This toothed plate drives one row of windows in a rubber-free nylon track on a beach robot. Two are needed a year.

The track has 8.7 mm pitch, and the teeth push on round knuckles 4 mm across. Its windows are 3.2 mm wide. One turn must move the track about 157 mm.

From the plate's centre: the drive hub has a 9 mm spigot, 1.7 mm long, with flats 7 mm apart. Three 6 mm posts, with M3 threads in their ends, stand at 12.5 mm radius, 120° apart. They pass half the torque to a second plate. A wheel bolt must come out past the plate's edge, and its head passes 28.6 mm from the centre.

The motor can stall at 1.18 N m, all of which enters through this plate. Sand gets everywhere.

157 mm a turn at 8.7 mm pitch means 18 teeth, with a pitch radius of 4.35 / sin 10° = 25.05 mm. At one pair of plates a year, a laser-cut profile in aluminium sheet beats cutting teeth on a machine. Anodising protects it from salt.

The sheet is 2 mm, which leaves 0.6 mm on each side in the track's windows. Tooth seats have a 2.1 mm radius for knuckles of 2 mm radius, and the flanks open outwards so links can leave. The tips stop at 26.6 mm radius, so the bolt's head passes with 2 mm to spare.

The bore copies the spigot with 0.2 mm of play, flats included, so the torque goes through the shape. Three windows lighten the plate. They leave a triangular hub whose corners carry the 3.4 mm post holes, and a rim about 3.5 mm deep under the teeth.

CAD program (CadQuery, mm):

```python
"""Outer sprocket disc."""

import math
import cadquery as cq

SHEET = 2
M3_CLEAR = 3.4
PITCH = 8.7
TEETH = 18
PITCH_R = PITCH / 2 / math.sin(math.pi / TEETH)
COUPLING_D = 12
SPIGOT_D = 9
SPIGOT_AF = 7
DISC_PLAY = 0.2
TIP_R, SEAT_R, FLANK_ANGLE, RIM_R, SPOKE_R, POST_CIRCLE_R = 26.6, 2.1, 22, 19.5, 9, 12.5


def polar(radius, degrees):
    return radius * math.cos(math.radians(degrees)), radius * math.sin(math.radians(degrees))


POST_PLACES = [polar(POST_CIRCLE_R, angle) for angle in (60, 180, 300)]


def sprocket_disc(keyed):
    """The outer disc is keyed on the coupling's flats; the inner one is centred on its body."""
    root = polar(SEAT_R, 90 + FLANK_ANGLE)
    flank = polar(2 * SEAT_R, FLANK_ANGLE)
    gap = (
        cq.Workplane("XY")
        .moveTo(root[0], -root[1])
        .lineTo(root[0] + flank[0], -root[1] - flank[1])
        .lineTo(root[0] + flank[0], root[1] + flank[1])
        .lineTo(*root)
        .threePointArc((-SEAT_R, 0), (root[0], -root[1]))
        .close()
        .extrude(SHEET)
        .val()
    )
    gaps = (
        cq.Workplane("XY")
        .polarArray(PITCH_R, 0, 360, TEETH)
        .eachpoint(lambda loc: gap.moved(loc))
    )

    window_x = SPOKE_R + SHEET
    window_y = math.sqrt(RIM_R**2 - window_x**2)
    window = (
        cq.Workplane("XY")
        .moveTo(window_x, -window_y)
        .threePointArc((RIM_R, 0), (window_x, window_y))
        .close()
        .extrude(SHEET)
        .edges("|Z")
        .fillet(1.5)
    )

    bore = cq.Workplane("XY").circle(((SPIGOT_D if keyed else COUPLING_D) + DISC_PLAY) / 2).extrude(SHEET)
    if keyed:
        bore = bore.intersect(cq.Workplane("XY").rect(SPIGOT_AF + DISC_PLAY, COUPLING_D).extrude(SHEET))

    disc = (
        cq.Workplane("XY")
        .circle(TIP_R)
        .pushPoints(POST_PLACES)
        .circle(M3_CLEAR / 2)
        .extrude(SHEET)
        .cut(gaps)
        .cut(bore)
    )
    for angle in (0, 120, 240):
        disc = disc.cut(window.rotate((0, 0, 0), (0, 0, 1), angle))
    return disc


result = sprocket_disc(keyed=True)
```
